This plate is the centre of a four-rotor drone's welded aluminium airframe. Ten are needed a year. The datum is the aircraft's centre, x forward, in mm.

- On top lie four rotor guard rings of 12 mm tube, centreline radius 194, centred at (±200, ±200). They are welded on.
- Underneath, two 16 mm cross tubes run along y at x = ±112.4. M3 pins pass through plate and tubes at y = ±12.
- M3 screws: equipment tray at (±93, ±21), mast at (58, ±21). M4 cable clip at (-152, 0).
- Antenna sockets, 6.35 mm thread, at (0, ±96).
- Leads pass through 16 mm grommets, made for 1.5 mm sheet, at (-44, 0), (90, 0) and (8, ±68).
- Two radios, 26 and 28 wide, hang below and are tied at (-24, -52) and (36, -50). Motor leads are tied at (±14, ±102), the suction lead at (-128, 0).
- Each rotor lifts 24 N. Each cross tube takes 200 N at touchdown.
- Nothing may block the rotors' air.

The plate has to join four rings and carry equipment without covering the rotors. I start from a 286 x 224 mm rectangle and cut away four circles of 190 mm radius on the rotor centres. That leaves a four-pointed star whose curved edges lie under the rings, 4 mm inside their centrelines, so there is a ledge to weld on.

5052 sheet welds well. The grommets fix the thickness at 1.5 mm, and the rings and cross tubes welded to it stiffen it.

Laser cutting suits ten a year and makes every hole in the same setting: 3.4 mm for M3, 4.5 mm for M4, 6.5 mm for the antenna sockets and 16 mm for the grommets. Pairs of 5 x 2 mm slots take cable ties at the radios and leads. There is also a 26 mm opening at x = -80. The outer corners are rounded to 3 mm. Since motor leads run under the edges, both faces are brushed round before welding.

The model, in CadQuery:

```python
"""Deck."""

from math import cos, radians, tan
import cadquery as cq

TUBE = 12
ROTOR_PITCH = 400
ROTOR = ROTOR_PITCH / 2
RING_R, RING_Z = ROTOR - TUBE / 2, 196
M3_CLEAR, M4_CLEAR = 3.4, 4.5
SHEET = 1.5
DECK_TOP = RING_Z - TUBE / 2
DECK_Z = DECK_TOP - SHEET
DECK_REAR, DECK_FRONT, DECK_SIDE, DECK_LAP, DECK_CORNER = 162, 124, 112, 4, 3
DECK_WINDOW_X, DECK_WINDOW_D = -80, 26
GROMMET_HOLE = 16
GROMMETS = [(-44, 0), (8, -68), (90, 0), (8, 68)]
CROSS_D = 16
CROSS_Z = DECK_Z - CROSS_D / 2
SKID_LENGTH = 328
SKID_SPLAY = 25
SKID_RAKE = 15
SKID_PIN_Y = 12
SKID_SLANT = (CROSS_Z - TUBE / 2) / cos(radians(SKID_SPLAY))
CROSS_X = SKID_LENGTH / 2 - SKID_SLANT * tan(radians(SKID_RAKE))
SKID_PINS = [(end * CROSS_X, side * SKID_PIN_Y) for end in (1, -1) for side in (1, -1)]
POST_X = 93
POST_Y = 21
ZIP_T = 1
ZIP_SLOT = (4, 2)
DECK_TIE_X = -128
DECK_TIE_W = 5
LEAD_TIE_X = 14
LEAD_TIE_Y = 102
RECEIVER, RECEIVER_AT = (48, 26, 15), (-30, -52)
VIDEO, VIDEO_AT = (40, 28, 16), (42, -50)
RADIO_TIES = [(-24, RECEIVER_AT[1], RECEIVER[1]), (36, VIDEO_AT[1], VIDEO[1])]  # x, y and width of what each holds
ANTENNA_Y = 96
SMA_HOLE = 6.5
MAST_X = 58
MAST_SCREWS = 42
CLIP_X = -152

tie_slots = [
    (x, y + side * (width + ZIP_T) / 2)
    for x, y, width in [(DECK_TIE_X, 0, DECK_TIE_W), *RADIO_TIES]
    for side in (-1, 1)
]
lead_slots = [
    (end * LEAD_TIE_X + edge * (DECK_TIE_W + ZIP_T) / 2, side * LEAD_TIE_Y)
    for end in (-1, 1)
    for side in (-1, 1)
    for edge in (-1, 1)
]

rotors = (
    cq.Workplane("XY")
    .rarray(ROTOR_PITCH, ROTOR_PITCH, 2, 2)
    .circle(RING_R - DECK_LAP)
    .extrude(SHEET)
)

deck = (
    cq.Workplane("XY")
    .center((DECK_FRONT - DECK_REAR) / 2, 0)
    .rect(DECK_FRONT + DECK_REAR, 2 * DECK_SIDE)
    .extrude(SHEET)
    .cut(rotors)
    .edges("|Z")
    .fillet(DECK_CORNER)
)

deck = (
    deck.faces(">Z")
    .workplane(origin=(0, 0, 0))
    .pushPoints([(DECK_WINDOW_X, 0)])
    .hole(DECK_WINDOW_D)
    .pushPoints([(0, -ANTENNA_Y), (0, ANTENNA_Y)])
    .hole(SMA_HOLE)
    .pushPoints(GROMMETS)
    .hole(GROMMET_HOLE)
    .rarray(2 * POST_X, 2 * POST_Y, 2, 2)
    .hole(M3_CLEAR)
    .pushPoints([(MAST_X, -MAST_SCREWS / 2), (MAST_X, MAST_SCREWS / 2), *SKID_PINS])
    .hole(M3_CLEAR)
    .pushPoints([(CLIP_X, 0)])
    .hole(M4_CLEAR)
    .pushPoints(tie_slots)
    .slot2D(ZIP_SLOT[0] + 1, ZIP_SLOT[1])
    .cutThruAll()
    .pushPoints(lead_slots)
    .slot2D(ZIP_SLOT[0] + 1, ZIP_SLOT[1], 90)
    .cutThruAll()
)

result = deck
```
